Under a small quadcopter hangs a battery that pilots change by hand many times a day. Design the part that holds it.

Measure from the centre of the frame's flat underside: X right, Y forward, Z up.

- The pack weighs 30 g, is 17.3 mm wide and 13.8 mm deep, and slides in along Y from either end. Packs vary from 0.3 mm under to 0.5 mm over.
- It must stay put in a 30 g landing (9 N), yet move under a thumb's push of 45 N.
- Two M2 screws at (±18.0, 0) come up from below into the frame and can hold the part. Their heads are 3.8 mm across.
- Screw heads at (0, ±18.0) reach 3.0 mm below the underside, and a USB socket at (0, -12.7) reaches 2.9 mm. The pack must clear both by half a millimetre.
- Openings in the frame begin 6.6 mm either side of the X axis; stay between them.
- 200 are needed a year.

I let the part itself grip the pack by stretching, so there is no strap or latch. That calls for an elastomer: TPU of 95 Shore A, injection-moulded.

It is a tunnel 10 mm long with 1 mm walls and a 17 mm wide opening. Three rails under the top wall, 2.6 mm high, put the pack 3.6 mm below the frame, clear of the screw heads by 0.6 mm and of the socket by 0.7 mm. They leave 12.9 mm of depth, so the pack stretches the sleeve by 0.9 mm down and 0.3 mm across. I estimate 19 N to slide it, and 9.6 to 35 N over the range of packs, still to be tested.

The rails have ramped ends that rise 1.5 mm and both mouths flare by 0.5 mm at 20°, so every pack can start from either side. The largest, 17.8 by 14.3 mm, sets both sizes: the mouths are 18.0 mm wide and the ramps begin 14.4 mm above the floor. With a flare of 0.3 mm and a rise of 1.1 mm these would be 17.6 and 14.0 mm, and it could catch. The largest must go in with its tail tipped down a few degrees: held level under the screw heads, its underside is 17.3 mm below the frame and meets the mouth's lower lip, which is at 17.0 mm. At 20° the flare is 1.4 mm long and ends just before the rails, which begin 1.5 mm in. The larger flare takes each side wall's section from 9.7 to 9.3 mm², which costs 4% of the grip; my estimate counts that. The push that takes the largest pack up the ramps is to be tested along with the slide. Two flat ears take the screws through 2.2 mm holes, with 1.5 mm fillets where the tunnel pulls on them.

The mould opens along the tunnel, and one slide forms both holes.

CAD program (build123d, mm):

```python
"""Battery sleeve."""

import math
from build123d import *

WHEELBASE = 85
ARM_W = 4.2
FLARE_R = 11
STACK_PITCH = 25.5
NOSE_R = 3
ARM_L, STACK_R = WHEELBASE / 2, STACK_PITCH / math.sqrt(2)
SLEEVE_W = 19
SLEEVE_L = 10
SLEEVE_H = 17.5
SLEEVE_WALL = 1
SLEEVE_EDGE_R = 0.5
SLEEVE_ROOT_R = 1.5
SLEEVE_INNER_R, MOUTH_FLARE, MOUTH_ANGLE, SCREW_HOLE_D = 0.8, 0.5, 20, 2.2  # the mouths and the rails' ramps admit the largest pack, 17.8 x 14.3
RAILS, RAIL_PITCH, RAIL_W, RAIL_L, RAIL_H, RAIL_RAMP = 3, 5.5, 2.4, 7, 2.6, (2, 1.5)  # the pack's bed: 0.6 off the screw heads, 0.7 off the USB socket


def centre_outline():
    """The outline of the frame's middle and arms, which the ears follow; the arms flare into round noses about the four screws."""
    off, reach, half = ARM_W / 2 + FLARE_R, NOSE_R + FLARE_R, STACK_PITCH / 2
    flare = Vector(half + math.sqrt(reach**2 - (off - half) ** 2), off)
    nose = Vector(half, half)
    touch = nose + (flare - nose) * (NOSE_R / reach)
    with BuildSketch() as outline:
        with BuildSketch(mode=Mode.PRIVATE) as arm:
            with BuildLine():
                Polyline(touch, nose, (0, 0), (ARM_L, 0), (ARM_L, ARM_W / 2), (flare.X, ARM_W / 2))
                RadiusArc((flare.X, ARM_W / 2), touch, FLARE_R)
            make_face()
            mirror(about=Plane.XZ)
        with PolarLocations(0, 4, 45):
            add(arm.sketch)
        with PolarLocations(STACK_R, 4):
            Circle(NOSE_R)
    return outline.sketch


opening, crest = (SLEEVE_W - 2 * SLEEVE_WALL, SLEEVE_H - 2 * SLEEVE_WALL), -SLEEVE_WALL - RAIL_H
with BuildPart() as sleeve:
    with BuildSketch():
        add(centre_outline())
        Rectangle(WHEELBASE, SLEEVE_L, mode=Mode.INTERSECT)
    extrude(amount=-SLEEVE_WALL)
    with BuildSketch(Plane.XZ) as tunnel:
        Rectangle(SLEEVE_W, SLEEVE_H, align=(Align.CENTER, Align.MAX))
        fillet(tunnel.vertices().group_by(Axis.Y)[0], SLEEVE_EDGE_R)
        with Locations((0, -SLEEVE_H / 2)):
            RectangleRounded(*opening, SLEEVE_INNER_R, mode=Mode.SUBTRACT)
    extrude(amount=SLEEVE_L / 2, both=True)
    fillet([e for e in sleeve.edges().filter_by(Axis.Y) if abs(abs(e.center().X) - SLEEVE_W / 2) + abs(e.center().Z + SLEEVE_WALL) < 0.01], SLEEVE_ROOT_R)
    for side in (1, -1):
        with BuildSketch(Plane((0, side * SLEEVE_L / 2, -SLEEVE_H / 2), x_dir=(1, 0, 0), z_dir=(0, -side, 0))):
            RectangleRounded(*(size + 2 * MOUTH_FLARE for size in opening), SLEEVE_INNER_R + MOUTH_FLARE)
        extrude(amount=MOUTH_FLARE / math.tan(math.radians(MOUTH_ANGLE)), taper=MOUTH_ANGLE, mode=Mode.SUBTRACT)
    with BuildSketch(*(Plane.YZ.offset((k - (RAILS - 1) / 2) * RAIL_PITCH) for k in range(RAILS))):
        half = [(RAIL_L / 2, -SLEEVE_WALL), (RAIL_L / 2, crest + RAIL_RAMP[1]), (RAIL_L / 2 - RAIL_RAMP[0], crest)]
        Polygon(*half[::-1], *((-y, z) for y, z in half), align=None)
    extrude(amount=RAIL_W / 2, both=True)
    with PolarLocations(STACK_R, 2):
        Hole(SCREW_HOLE_D / 2)

result = sleeve.part
```
